- The long straight piece of a robot's forearm, between an elbow collar and a wrist collar; wires run through it.
- Datum: the floor of the elbow collar's bore. The wrist collar's floor is 264.5 mm away, facing it.
- Both collar bores are 69.2 mm in diameter, 14.5 mm deep at the elbow and 12.5 mm at the wrist. Outside, each collar ends at 72.6 mm.
- A 4 mm cross pin enters through each collar's wall, 7 mm from its floor. Both pins stand on the same side and set the wrist's angle to the elbow.
- Bending: 108 N m rated, 150 N m peak. Sag at the wrist matters more than strength.
- It is seen and touched, and wiped down daily.
- 6,000 a year.

Stiffness for little mass calls for a thin, wide tube. The collars' bores set the ends, so the tube is 70 mm outside with a 2.5 mm wall, in extruded 6063-T6. It is sawn to 264.5 mm, turned at the ends and anodised.

Each end is skimmed to 69 mm, which leaves an even 0.1 mm glue gap a side that an extruded surface wouldn't hold. The skimmed lengths, 14.8 and 12.8 mm, are 0.3 mm longer than the bores, so the collar never meets the step before the tube is home.

One 4.05 mm hole at each end, through one wall only, takes the pin. Both are reamed in one jig, so they lie in line and clock the collars while the glue sets.

The skimmed end is the weakest section: 150,000 / 6,850 = 22 MPa, before the pin hole. Under 108 N m along its whole length the tube would bend by about 1.4 mrad.

The model, in CadQuery:

```python
"""Forearm tube."""

import cadquery as cq

FOREARM = 392.2
WRIST_DROP = 99.7
LEAD = 0.5  # lead-in chamfer


class Small:
    mouth = 49
    neck = WRIST_DROP - mouth


FORE_TUBE_D = 70
FORE_TUBE_WALL = 2.5
ELBOW_CONE = 17
WRIST_CONE = 15
TUBE_SEAT = 2.5
TUBE_SKIM = 0.5
TUBE_PIN_D = 4
TUBE_PIN_Z = 9.5
BEND_REACH = 72
FORE_TUBE_L = FOREARM - BEND_REACH - Small.neck - 2 * TUBE_SEAT
RUNNING = 0.05


FORE_TUBE = (FORE_TUBE_D, FORE_TUBE_WALL, FORE_TUBE_L, (ELBOW_CONE, WRIST_CONE))


def tube_profile(d, wall, length, cones):
    bore, seat = d / 2 - wall, d / 2 - TUBE_SKIM
    low, high = [cone - TUBE_SEAT + 0.3 for cone in cones]
    return [
        (bore, 0.3),
        (bore + 0.3, 0),
        (seat - LEAD, 0),
        (seat, LEAD),
        (seat, low),
        (d / 2, low),
        (d / 2, length - high),
        (seat, length - high),
        (seat, length - LEAD),
        (seat - LEAD, length),
        (bore + 0.3, length),
        (bore, length - 0.3),
    ]


def tube_holes(length):
    return [(0, z) for z in (TUBE_PIN_Z - TUBE_SEAT, length - TUBE_PIN_Z + TUBE_SEAT)]


def link_tube(d, wall, length, cones):
    tube = (
        cq.Workplane("XZ")
        .polyline(tube_profile(d, wall, length, cones))
        .close()
        .revolve(360, (0, 0, 0), (0, 1, 0))
    )
    holes = (
        cq.Workplane("YZ", origin=(d / 2 - TUBE_SKIM, 0, 0))
        .pushPoints(tube_holes(length))
        .circle((TUBE_PIN_D + RUNNING) / 2)
        .extrude(-2 * wall)
    )
    return tube.cut(holes)


result = link_tube(*FORE_TUBE)
```
